Between the dark face of a robot's head and its white rear shell a ring is missing. It must show as a narrow white edge round the face and close the gap. Datum: the face's centre on the face plate's rear side; sizes are half width × half height of rounded ovals (superellipses with an exponent of 2.9).
- Face plate in front: outside 131 × 95 mm, opening 123 × 87 mm. The part stays on it.
- Rear shell, 7 mm behind: outside 134 × 98 mm, wall 2.5 mm. It butts against the part and comes off for service.
- A display of 184 × 120 mm and its leads pass through the middle. So do eight screw posts of the face plate; the outermost four, 8 mm thick, stand 102 mm to either side of the centre and 60 mm above and below it.
- Knocks up to 100 N. 20 a year.

The ring is 268 × 196 mm but only 7 mm deep, and its outside flares in a curve. Cut from sheet it would waste most of the sheet and still need shaping. Printed in PA12 powder, standing on its side, it needs no tool, and white paint matches it to the shell.

- In front it measures 131.5 × 95.5 mm, 0.5 mm more than the face plate, so a small step hides any misfit of the glued joint. At the rear it meets the shell's 134 × 98 mm flush.
- The opening is 125 × 89 mm, 2 mm wider than the face plate's, so the ring's edge and any glue stay out of the way. It clears the outermost screw posts by more than 1 mm.
- That leaves 6 mm of glue width in front, about 4,600 mm² in all, and 9 mm behind, more than the shell's 2.5 mm edge needs.

The model, in FreeCAD:

```python
"""Head bezel. The face's centre on the face plate's rear side lies at (0, -84, 43); y points backward, z up."""

import math

import FreeCAD as App
import Part
from FreeCAD import Vector

HEAD_UP = 43
FACE_BACK_Y = -84
BEZEL_BACK_Y = -77
FACE_N = 2.9
HEAD_ROWS = [(-84, 131.5, 95.5, 2.9), (-77, 134, 98, 2.9), (-60, 136, 99, 2.9), (-35, 132, 96, 2.9), (-8, 119, 86, 2.8), (16, 98, 71, 2.6), (35, 72, 52, 2.4), (47, 44, 32, 2.2), (52, 18, 13, 2)]  # y, half width, half height, fullness (the oval's exponent)
LENS = (122, 86)
Y = Vector(0, 1, 0)


def sin(deg):
    return math.sin(math.radians(deg))


def cos(deg):
    return math.cos(math.radians(deg))


def row_at(rows, x):
    """The row at x, on curves that pass through the given rows and never overshoot them."""
    rates = [[(v - u) / (b[0] - a[0]) for u, v in zip(a, b)] for a, b in zip(rows, rows[1:])]
    slopes = [rates[0], *([2 * p * q / (p + q) if p * q > 0 else 0 for p, q in zip(a, b)] for a, b in zip(rates, rates[1:])), rates[-1]]
    k = min(max(sum(r[0] <= x for r in rows) - 1, 0), len(rows) - 2)
    h = rows[k + 1][0] - rows[k][0]
    t = (x - rows[k][0]) / h
    return [(1 + 2 * t) * (1 - t) ** 2 * a + t * (1 - t) ** 2 * h * p + t * t * (3 - 2 * t) * b + t * t * (t - 1) * h * q for a, b, p, q in zip(rows[k], rows[k + 1], slopes[k], slopes[k + 1])]


def oval(y, half_width, half_height, fullness=FACE_N):
    """A section of the head, across y."""
    turns = [float(t) for t in range(0, 360, 10)]
    radius = lambda t: (abs(cos(t)) ** fullness + abs(sin(t)) ** fullness) ** (-1 / fullness)
    points = [Vector(half_width * radius(t) * cos(t), y, HEAD_UP + half_height * radius(t) * sin(t)) for t in turns]
    curve = Part.BSplineCurve()
    curve.interpolate(Points=points, PeriodicFlag=True, Parameters=[*turns, 360.0])
    return Part.Wire([curve.toShape()])


def head_section(y):
    return oval(*row_at(HEAD_ROWS, y))


bezel = Part.makeLoft([head_section(y) for y in (FACE_BACK_Y, (FACE_BACK_Y + BEZEL_BACK_Y) / 2, BEZEL_BACK_Y)], True)
opening = Part.Face(oval(FACE_BACK_Y, LENS[0] + 3, LENS[1] + 3)).extrude(Y * (BEZEL_BACK_Y - FACE_BACK_Y))
bezel = bezel.cut(opening)

result = bezel
Part.show(result)
```
